- Floating carrier for two scrubbing brushes under a robot.
- Datum: midway between the motors, on the carrier's top; x along their line, y forward. Millimetres.
- Motors: stand on top at x = ±100.5; 63 across; pilot 36; four M5 each on a 50 circle, at 45°.
- Lifting yoke: foot 103 × 40 on top, turned 10°; two M5 at (28.1, 13.1) and (-30.9, 2.7).
- Splash shroud: rests on top; M4 at (±100.5, ±88).
- Water fittings G1/8 at (0, 44) and (±100.5, 44).
- Brushes below: backs 184 across, held by magnets. A finger must push them off from above.
- A tyre passes 103 from the right motor's axis.
- Loads: 26 N hanging at each motor; 8 N m peak torque each.
- Water and detergent. 200 a year.

Everything bolts to one level face, so a flat plate is enough: no folds, only a laser-cut outline with holes. In 3 mm 5052 aluminium it weighs about 0.5 kg, a third of the same plate in steel, and it needs no coating against water or neutral detergent. Alkaline floor cleaners eat bare aluminium: either the robot's manual rules them out, or the plate is powder-coated, with the pilot holes masked.

The outline is two half circles of 95 mm radius round the motor axes, joined by straight sides. That leaves 8 mm to the tyre and carries the shroud's screws.

Strength does not set the thickness. The plate hangs from the yoke's two screws, and a motor hangs up to 72 mm outside the nearer one: 26 N × 72 mm = 1,870 N mm. Even if only a strip as wide as the yoke's foot bears this, less the 5.5 mm hole, 1,870 / (34.5 × 3² / 6) = 36 MPa, against a yield point of about 190 MPa.

The motors' pilots sit in 36.2 mm holes, which centre them. Two 24 mm holes lie 78 mm outside the motor axes, clear of the motors and over the brush backs. A finger through one tips the brush off its magnets.

CAD program (FreeCAD, mm):

```python
"""Brush deck."""

import FreeCAD as App
import Part
from FreeCAD import Vector

YOKE_SCREWS = 30
DECK_T = 3
DECK_R = 95
SHROUD_SCREW = 88
FINGER_HOLE = (78, 24)
BRUSH_PITCH = 201
DECK_SKEW, DECK_SHIFT = -10, -8  # the deck stands askew, so that the brushes' tracks overlap by 2
BRUSH_X = BRUSH_PITCH / 2
NOZZLE_Y = 44
MOTOR_PCD = 50
MOTOR_PILOT = 36
SIDES = (-1, 1)


def level(places):
    return [(round(p.x, 2), round(p.y, 2)) for p in places]


def holes(places, radius):
    return [Part.makeCylinder(radius, DECK_T, Vector(x, y, -DECK_T)) for x, y in places]


DECK_PLATE = App.Placement(Vector(0, DECK_SHIFT, 0), App.Rotation(Vector(0, 0, 1), DECK_SKEW))
NOZZLES = [(k * BRUSH_X, NOZZLE_Y) for k in (-1, 0, 1)]  # the tee stands between them
FINGER_HOLES = [(k * (BRUSH_X + FINGER_HOLE[0]), 0) for k in SIDES]
DECK_SCREWS = [(k * BRUSH_X + i * MOTOR_PCD / 8**0.5, j * MOTOR_PCD / 8**0.5) for k in SIDES for i in SIDES for j in SIDES]
SHROUD_SCREWS = [(k * BRUSH_X, j * SHROUD_SCREW) for k in SIDES for j in SIDES]

outline = Part.Wire([
    Part.LineSegment(Vector(-BRUSH_X, -DECK_R, 0), Vector(BRUSH_X, -DECK_R, 0)).toShape(),
    Part.Arc(Vector(BRUSH_X, -DECK_R, 0), Vector(BRUSH_X + DECK_R, 0, 0), Vector(BRUSH_X, DECK_R, 0)).toShape(),
    Part.LineSegment(Vector(BRUSH_X, DECK_R, 0), Vector(-BRUSH_X, DECK_R, 0)).toShape(),
    Part.Arc(Vector(-BRUSH_X, DECK_R, 0), Vector(-BRUSH_X - DECK_R, 0, 0), Vector(-BRUSH_X, -DECK_R, 0)).toShape(),
])
deck = Part.Face(outline).extrude(Vector(0, 0, -DECK_T))

cuts = holes([(k * BRUSH_X, 0) for k in SIDES], MOTOR_PILOT / 2 + 0.1)
cuts += holes(DECK_SCREWS + level(DECK_PLATE.inverse().multVec(Vector(k * YOKE_SCREWS, 0, 0)) for k in SIDES), 2.75)
cuts += holes(SHROUD_SCREWS, 2.25)
cuts += holes(NOZZLES, 5)  # clears G1/8
cuts += holes(FINGER_HOLES, FINGER_HOLE[1] / 2)  # a finger pushes the brush off its magnets here

result = deck.cut(Part.makeCompound(cuts))
Part.show(result)
```
